- Holds the pin of a glass door's hinge on the front of an incubator's cabinet. Each incubator has two, so 3,000 a year.
- Datum: the pin's axis, upright. The cabinet's face lies 10.9 mm behind it.
- The cabinet offers two M4 threads, 20 mm apart in height and 9 mm outboard of the axis.
- The pin has a 4.9 mm shank and, at its upper end, a knurled neck of 5.06 mm that must be gripped.
- A leaf 50 mm high turns on the pin. Above and below it the pane's edge passes 6 mm from the axis, through 99°.
- The outer door's gasket sweeps an arc of 44.3 mm radius about an upright axis 41 mm outboard and 30.1 mm forward of the pin.
- The chamber's silicone gasket lies on the cabinet's face behind the pin. It is 5 mm thick 3 mm inboard of the axis, and ends 4 mm outboard of it, 2.5 mm thick.
- Load: 47 N down, if one hinge carries the whole door, and 45 N sideways.
- Temperatures up to 180 °C; wiped with ethanol.

The pin needs support above and below the leaf, close to two moving things: the pane and the outer door's gasket. A U, laser cut and folded from 2 mm stainless 304, does this in one piece. Its 5 mm pin holes are reamed after bending so that they line up.

The ears stand 50.8 mm apart, 0.8 mm more than the leaf. Round the pin they have a 4.6 mm radius, 1.4 mm clear of the pane's edge at every angle. Square ends of that half width would reach 4.6 × √2 = 6.5 mm and be hit.

On the outboard side the ears slope back to the cabinet and pass the gasket's arc by 1.5 mm.

If one lower ear carries the door, its 8.5 mm wide root sees 47 × 8.9/5.7 = 74 MPa of bending. The foot begins where the chamber's gasket ends, so the pin stands 8.25 mm to one side of the root's middle, and the twist adds 47 × 8.25/9.7 = 40 MPa of shear. Together they come to √(74² + 3 × 40²) = 101 MPa, against about 140 MPa yield at 180 °C (205 MPa cold), so the ear holds.

The upper hole grips the pin's neck by 0.06 mm.

The part in build123d (millimetres):

```python
"""Hinge base. y is up, x points outboard, and z = 0 is the cabinet's face; the pin's axis is at x = 0, z = 10.9."""

from build123d import *

CLEAR4 = 4.6
GLASS_T = 5
GLASS_GAP = 8.5
GLASS_FACE = -GLASS_GAP - GLASS_T
HINGE_PIN = 5
HINGE_SET = 2.6
EAR_R = 4.6
EAR_T = 2
LEAF_H = 50
HINGE_Y, HINGE_H = GLASS_FACE + HINGE_SET, LEAF_H + 2 * EAR_T + 0.8
HINGE_FOOT, HINGE_SCREW = 9, 10  # from the pin to its screws
CORNER = (Align.MIN, Align.MIN, Align.MIN)


def front(x, y, z):
    return Plane((x, y, z), (1, 0, 0), (0, -1, 0)).location


def pierce(places, d, length=16):
    with Locations(*places):
        Cylinder(d / 2, length, mode=Mode.SUBTRACT)


def block(first, second, mode=Mode.ADD):
    with Locations(tuple(map(min, first, second))):
        Box(*[abs(a - b) for a, b in zip(first, second)], align=CORNER, mode=mode)


def flange(start, width, t, *legs, r=None):
    """Sheet that runs on along x from start. Each leg is a bend (+ is up, inner radius r, or t by default) and a straight length."""
    r = r or t
    with BuildPart() as strip:
        for angle, length in legs:
            centre = r + t if angle > 0 else -r
            if angle:
                with BuildSketch(Plane(start * Pos(0, 0, t / 2) * Rot(0, 90, 0))):
                    Rectangle(t, width)
                revolve(axis=Axis((0, 0, centre), (0, -angle, 0)).located(start), revolution_arc=abs(angle))
                start = start * Pos(0, 0, centre) * Rot(0, -angle, 0) * Pos(0, 0, -centre)
            if length:
                with Locations(start):
                    Box(length, width, t, align=(Align.MIN, Align.CENTER, Align.MIN))
                start = start * Pos(length, 0)
    return strip.part


def tray(place, w, h, t, heights, spans=(0, 0, 0, 0)):
    """A panel of w x h outside, with flanges of these heights at +x, +y, -x and -y (negative: downward)."""
    reach = [size / 2 - 2 * t * bool(height) for size, height in zip((w, h, w, h), heights)]
    with BuildPart() as panel:
        block((-reach[2], -reach[3], 0), (reach[0], reach[1], t))
        for k, (height, span) in enumerate(zip(heights, spans)):
            if height:
                left, right = reach[(k + 1) % 4], reach[k - 1]
                start = Rot(0, 0, 90 * k) * Pos(reach[k], 0 if span else (left - right) / 2)
                add(flange(start, span or left + right, t, (90 if height > 0 else -90, abs(height) - 2 * t)))
    with BuildPart() as placed, Locations(place):
        add(panel.part)
    return placed.part


first, last = HINGE_FOOT - 5, HINGE_FOOT + 3.5
with BuildPart() as base:
    add(tray(Pos((first + last) / 2, 0), last - first, HINGE_H, EAR_T, (0, 4.5, 0, 4.5)))
    block((last, 6 - HINGE_H / 2, 0), (HINGE_FOOT + 6, HINGE_H / 2 - 6, EAR_T))
    for y in (EAR_T - HINGE_H / 2, HINGE_H / 2):
        with BuildSketch(Plane.XZ.offset(-y)):
            with BuildLine():
                eye = CenterArc((0, -HINGE_Y), EAR_R, 45, 200)
                Polyline(eye @ 1, (first, 4.5), (last, 4.5), eye @ 0)
            make_face()
        extrude(amount=EAR_T)
    pierce([front(0, 0, -HINGE_Y)], HINGE_PIN, HINGE_H)
    pierce([(HINGE_FOOT, -HINGE_SCREW), (HINGE_FOOT, HINGE_SCREW)], CLEAR4)

result = base.part
```
